Green face of a start button, 100,000 a year, exposed to dust and splashes. Heights are above the panel: the cap moves 4.5 mm down in a surround with a 24.2 mm hole and its top at 14.2 mm, must not stand proud of it, and ends its stroke on six ledges at 6.5 mm, 1.6 mm wide and reaching in to 10 mm from the axis, under a push of up to 100 N. Below it is a pusher with two snap legs, together 5.8 x 4.8 mm, whose barbs stand out 0.7 mm with their catching faces at 8.8 mm and tips at 10.5 mm; the pusher also carries a seal that must be closed in from above at 2.6 mm, inside a sleeve of 10.5 mm bore and 13.6 mm outside that ends at 4.5 mm, and a return spring 17 mm in diameter stands round the sleeve, 11.8 mm long from height 0 when the button is up.

A finger has to find the cap, but a flat object must not press it. So its top lies at 13.6 mm, 0.6 mm under the surround (0.4 mm when the return spring takes up the snap's play), and its 23.4 mm diameter leaves 0.4 mm all round.

The shell is 1.8 mm thick. Its rim is at 11 mm and lands on the ledges after 4.5 mm, so a hard push ends there and not on the snap legs. Six contacts of about 1.6 x 1.7 mm carry 100 N at 6 MPa.

A hub, 10.2 mm in diameter, runs down inside the return spring and into the sleeve. Its end closes the seal's groove. A flat-sided socket takes the legs, and a window on each side catches the barbs, with 0.2 mm to spare above and below so that the snap always falls in.

PC is tough enough for knocks and is coloured right through. The mould parts at the rim and needs a slide for each window.

CAD program (OpenSCAD, mm):

```openscad
// Start cap.

$fn = 96;

DRAFT = 0.5;
ROOT_R = 0.5;  // inside corners of mouldings
PLAY = 0.15;  // a side, between mouldings that slide
SNAP = 0.2;  // end play of a snap, so that it always falls in
STEM_D = 10.2;
HUB_Z = 2.6;
TIP_L = 5.8;
TIP_W = 4.8;
TIP_H = 1.7;
CATCH_Z = 8.8;
HEAD_D = 39.2;
CAP_D = 23.4;
CAP_TOP = 13.6;
CAP_RIM = 11;
CAP_T = 1.8;
EPS = 0.01;

// d is the diameter at start; fillet rounds the edge at end
module drafted_disc(d, start, end, angle = DRAFT, fillet = 0) {
    steps = $fn / 4;
    z = end - fillet;
    x = d / 2 - (z - start) * tan(angle) - fillet / cos(angle);
    edge = fillet > 0
        ? [for (i = [0 : steps])
            let (a = angle + (90 - angle) * i / steps)
            [x + fillet * cos(a), z + fillet * sin(a)]]
        : [[x, end]];
    rotate_extrude()
        polygon(concat([[0, start], [d / 2, start]], edge, [[0, end]]));
}

// In the cap's hub: flat-sided, for the snap legs
module socket(end, top) {
    h = top - end + EPS;
    l = TIP_L + 2 * PLAY + 2 * EPS * tan(DRAFT);
    w = TIP_W + 2 * PLAY + 2 * EPS * tan(DRAFT);
    narrowing = 2 * h * tan(DRAFT);
    translate([0, 0, end - EPS])
        linear_extrude(height = h, scale = [1 - narrowing / l, 1 - narrowing / w])
            square([l, w], center = true);
}

module hub_window(bottom = CATCH_Z - SNAP, top = CATCH_Z + TIP_H + SNAP) {
    x0 = TIP_L / 2 - 0.2;
    w = TIP_W + 2 * PLAY;
    translate([x0, -w / 2, bottom])
        cube([HEAD_D - x0, w, top - bottom]);
}

module cavity() {
    drafted_disc(CAP_D - 2 * CAP_T + 2 * EPS * tan(DRAFT),
                 CAP_RIM - EPS, CAP_TOP - CAP_T, fillet = ROOT_R);
}

module stem() {
    drafted_disc(STEM_D, HUB_Z, CAP_TOP - CAP_T + EPS, angle = -DRAFT);
}

module cap() {
    difference() {
        union() {
            difference() {
                drafted_disc(CAP_D, CAP_RIM, CAP_TOP, fillet = 0.6);
                cavity();
            }
            stem();
        }
        socket(HUB_Z, CAP_TOP - CAP_T);
        for (a = [0, 180])
            rotate(a) hub_window();
    }
}

cap();
```
